The nose closes the free end of a mandrel that enters 76.2 mm roll cores, and holds the jaw mechanism back inside it. The mandrel tube is 72 mm outside and 60 inside; four radial M6 countersunk screws pass through its wall 14 mm from the end. Inside, a 42 mm square carrier ends 26 mm short of the tube's end, takes two M6 screws on a 28 mm circle, midway between the radial ones, and pushes outward with 5.6 kN, or 8.5 kN at twice the rated load. A sensing valve screws in from behind by 10 mm of M10 thread; its plunger, up to 8 mm thick, carries a button 44 mm across and 9 thick that moves 4 mm and must end flush when the mandrel stands on the floor. Sixty a year.

Everything but the screws is round about one axis, so the nose is turned from S355, then drilled. Hard chrome protects it, since it rubs on cores and stands on floors.

A 59.5 mm spigot, 26 mm long, fills the tube's end up to the carrier. The carrier's push passes through it into the four radial screws: 8.5 kN / 4 = 2.1 kN each, about 120 MPa of shear in an M6 core. Their threads are 13 mm deep.

Outside the tube the nose is 16 mm long and tapers from 72 to 58 mm, to find the core.

The face has a recess 44.5 mm wide and 10 deep. With the button pressed flush, 1 mm remains beneath it, so the rim takes the weight and not the valve. The carrier's screws are countersunk in the recess's floor, under the button. An 8.5 mm hole passes the plunger, and its back end is threaded M10.

The model, in build123d:

```python
"""Mandrel nose. Takes the jaw carrier's push into the tube. The nose valve screws into its back, and the button lies in its face."""

import math
from build123d import *

LEAD = 1  # lead-in chamfer of bores, spigots and shaft ends
PITCH = {4: 0.7, 5: 0.8, 6: 1, 8: 1.25, 10: 1.5, 12: 1.75, 16: 2}
CORE = {4: 3.3, 5: 4.2, 6: 5, 8: 6.8, 10: 8.5, 12: 10.2, 16: 14}
CLEAR = {4: 4.5, 5: 5.5, 6: 6.6, 8: 9, 10: 11, 12: 13.5, 16: 17.5}
HEAD_SEAT = 2.24  # countersink of an ISO 10642 head, in diameters


def polar(radius, angle):
    return radius * math.cos(math.radians(angle)), radius * math.sin(math.radians(angle))


def circle_of(radius, count, start=0):
    return [polar(radius, start + 360 * k / count) for k in range(count)]


MANDREL_D, MANDREL_WALL, MANDREL_END, NOSE_L = 72, 6, 645, 16
MANDREL_BORE = MANDREL_D - 2 * MANDREL_WALL
NOSE_SCREW_Z = 631
NOSE_SPIGOT = 26
NOSE_THREAD = 13
NOSE_FIT = MANDREL_BORE - 0.5
CARRIER_SCREWS = circle_of(14, 2, 135)
FEELER_D = 44
FEELER_T = 9
FEELER_PLAY = 0.5
FEELER_FLOOR = NOSE_L - FEELER_T - 1
NOSE_VALVE_THREAD = 14
DOWN = (Align.CENTER, Align.CENTER, Align.MAX)


def outline(*points, plane=Plane.XY):
    """A polygon through (x, y), with a third number where a corner is rounded."""
    with BuildSketch(plane) as sketch:
        Polygon(*[p[:2] for p in points], align=None)
        for p in points:
            if len(p) > 2:
                fillet(sketch.vertices().sort_by_distance((p[0], p[1], 0))[0], p[2])
    face = sketch.sketch.face()
    return face if face.normal_at().dot(plane.z_dir) > 0 else -face


def half_section(*points):
    """Half the section of a round piece through (radius, z), with a third number where a corner is chamfered."""
    path = []
    for before, p, after in zip(points[-1:] + points[:-1], points, points[1:] + points[:1]):
        at = Vector(p[:2])
        path += [tuple(at + (Vector(q[:2]) - at).normalized() * p[2])[:2] for q in (before, after)] if len(p) > 2 else [p]
    return outline(*path, plane=Plane.XZ)


def facing(origin, way):
    """A work plane on a face that looks the given way."""
    return Plane(origin=origin, z_dir=way)


def holes(d, places):
    with Locations(*places):
        Hole(d / 2)


def bore(d, depth):
    Cylinder(d / 2, depth, align=DOWN, mode=Mode.SUBTRACT)


def drilled(d, depth):
    """A blind hole that ends in the drill's point."""
    bore(d, depth)
    with Locations((0, 0, -depth)):
        Cone(0, d / 2, d / 2 / math.tan(math.radians(59)), align=DOWN, mode=Mode.SUBTRACT)


def drill_depth(m, thread):
    return thread + math.ceil(3 * PITCH[m])


def tapped(m, thread):
    drilled(CORE[m], drill_depth(m, thread))
    bore(m, thread)


def countersink(m):
    """The seat of an ISO 10642 head."""
    Cone(CLEAR[m] / 2, HEAD_SEAT * m / 2, (HEAD_SEAT * m - CLEAR[m]) / 2, align=DOWN, mode=Mode.SUBTRACT)


NOSE_TURNS = range(0, 360, 90)


def nose_screw_seats(radius, z):
    return [facing((*polar(radius, a), z), (*polar(1, a), 0)) for a in NOSE_TURNS]


r, hole, recess = NOSE_FIT / 2, CORE[10] / 2, (FEELER_D + FEELER_PLAY) / 2
with BuildPart() as part:
    revolve(half_section((hole, -NOSE_SPIGOT), (r, -NOSE_SPIGOT, LEAD), (r, 0), (MANDREL_D / 2, 0), (MANDREL_D / 2, 4), (MANDREL_D / 2 - 7, NOSE_L, 2),
                         (recess, NOSE_L, 0.5), (recess, FEELER_FLOOR), (hole, FEELER_FLOOR)), Axis.Z)
    with Locations(facing((0, 0, -NOSE_SPIGOT), (0, 0, -1))):
        bore(10, NOSE_VALVE_THREAD)
    holes(CLEAR[6], CARRIER_SCREWS)
    with Locations(*[(x, y, FEELER_FLOOR) for x, y in CARRIER_SCREWS]):
        countersink(6)
    with Locations(*nose_screw_seats(r, NOSE_SCREW_Z - MANDREL_END)):
        tapped(6, NOSE_THREAD)

result = part.part
```
